- Gives heat from five upright heat pipes to air blown along y. Two stacks share 170 W, one on each side of a fan.
- Datum: socket centre, z = 0 on the base plate's top.
- Pipe legs: 6.0 mm, nickel-plated copper, at (0, 27.5), (±8, 50) and (±26.6, 27.5). They are straight from z = 12.7 to 60.2, with the last 0.5 mm tapered. They hold sealed water, so joining must stay below 200 °C.
- Fan bracket: reaches y = 15.8 and lifts out upward.
- Screws at (±27, 45): heads 7.5 mm across, up to z = 17.6. A 6 mm driver must reach them from above.
- Room: 85 mm wide, out to y = 65, up to z = 67.
- Air must not escape sideways between the fins.
- 40,000 stacks a year.

With over a million fins a year, a progressive die earns its cost. It works aluminium 1050, soft enough for drawn collars, and zips 31 fins into a stack. Nickel plating then lets solder wet them.

The fins are 0.3 mm thick at a pitch of 1.5 mm. Each collar is as high as the gap, so it sets the pitch and gives the solder a long joint. The lowest collar ends at z = 13.7, just above the pipes' bends.

In plan the stack is a T: 74 mm wide near the fan, then 35 mm between the screws, round the two far legs. Scallops of 5.2 mm radius clear the driver by 2.2 mm.

The holes are 6.1 mm, with a notch 3.5 mm wide for a needle of low-melting solder paste. The notch points along the air, so its collar adds little blockage, and it is wide enough for a collar 1.2 mm high to be drawn. Folded side edges keep the air in.

The model, in CadQuery:

```python
"""Fin stack. Upside down, as it is zipped: the top fin lies on z = 0."""

from math import cos, radians, sin
import cadquery as cq

SOCKET_X = 54
SOCKET_Y = 90
PIPE_D, PIPE_PITCH, PIPE_BEND = 6, 8, 15
NEAR_LEG, FAR_LEG = 27.5, 50  # from the middle of the fan
SPLAY = 33  # the outer pipes turn outward before they rise
SPLAY_X = PIPE_BEND * (1 - cos(radians(SPLAY)) + sin(radians(SPLAY)))
FINS = 31
FIN_T = 0.3
FIN_PITCH = 1.5
WIDE_W, NOSE_W, FIN_R = 74, 35, 1.5
FIN_START, WIDE_END, NOSE_END = 16.4, 42.3, 59
SCALLOP_R = 5.2  # lets a driver down to each socket screw
NICK_W, NICK_D = 7, 0.2  # where the fin is cut from its carrier
WIDE_LOCK, NOSE_LOCK, LOCK_W = 22.7, 54, 1.2  # at these windows the die hooks each fin into the next; hooks left out
FIN_HOLE = PIPE_D + 0.1  # room for solder
NOTCH_W, NOTCH_AT = 3.5, 3  # open to the hole: a needle lays solder paste down it; wide enough to draw its collar
SOCKET_HOLES = [(x * SOCKET_X / 2, y * SOCKET_Y / 2) for y in (-1, 1) for x in (-1, 1)]
LEGS = [(0, NEAR_LEG)] + [(s * x, y) for s in (-1, 1) for x, y in ((PIPE_PITCH, FAR_LEG), (2 * PIPE_PITCH + SPLAY_X, NEAR_LEG))]
FLANGES = [(s * w / 2, a, b) for s in (-1, 1)
           for w, start, lock, end in ((WIDE_W, FIN_START, WIDE_LOCK, WIDE_END), (NOSE_W, WIDE_END, NOSE_LOCK, NOSE_END))
           for a, b in ((start, lock - LOCK_W / 2), (lock + LOCK_W / 2, end - FIN_R))]


def fin_plate(width, end):
    return (
        cq.Workplane("XY", origin=(0, FIN_START, 0))
        .box(width, end - FIN_START, FIN_T, centered=(True, False, False))
        .edges("|Z and >Y")
        .fillet(FIN_R)
    )


def keyholes(wall=0):
    """The pipes' holes, each with its paste notch as one opening, or the outside of the collars round them."""
    return (
        cq.Workplane("XY")
        .pushPoints(LEGS)
        .circle(FIN_HOLE / 2 + wall)
        .extrude(FINS * FIN_PITCH)
        .pushPoints([(x, y - NOTCH_AT / 2) for x, y in LEGS])  # in line with the air, so that its collar blocks none
        .slot2D(NOTCH_AT + NOTCH_W + 2 * wall, NOTCH_W + 2 * wall, 90)
        .extrude(FINS * FIN_PITCH)
    )


fin = (
    fin_plate(WIDE_W, WIDE_END)
    .union(fin_plate(NOSE_W, NOSE_END))
    .cut(
        cq.Workplane("XY")
        .pushPoints([(x, y) for x, y in SOCKET_HOLES if y > 0])
        .circle(SCALLOP_R)
        .extrude(FIN_T)
    )
    .cut(
        cq.Workplane("XY", origin=(0, NOSE_END, 0))
        .box(NICK_W, 2 * NICK_D, FIN_T, centered=(True, True, False))
    )
)
fins = cq.Workplane("XY").pushPoints([(0, 0, k * FIN_PITCH) for k in range(FINS)]).eachpoint(fin.val())

# flanges and collars reach the next fin with no seam
stack = keyholes(FIN_T)  # the collar runs on round the notch
for x, a, b in FLANGES:
    middle = x - FIN_T / 2 if x > 0 else x + FIN_T / 2
    stack = stack.union(
        cq.Workplane("XY", origin=(middle, a, 0))
        .box(FIN_T, b - a, FINS * FIN_PITCH, centered=(True, False, False))
    )

result = stack.union(fins).cut(keyholes())
```
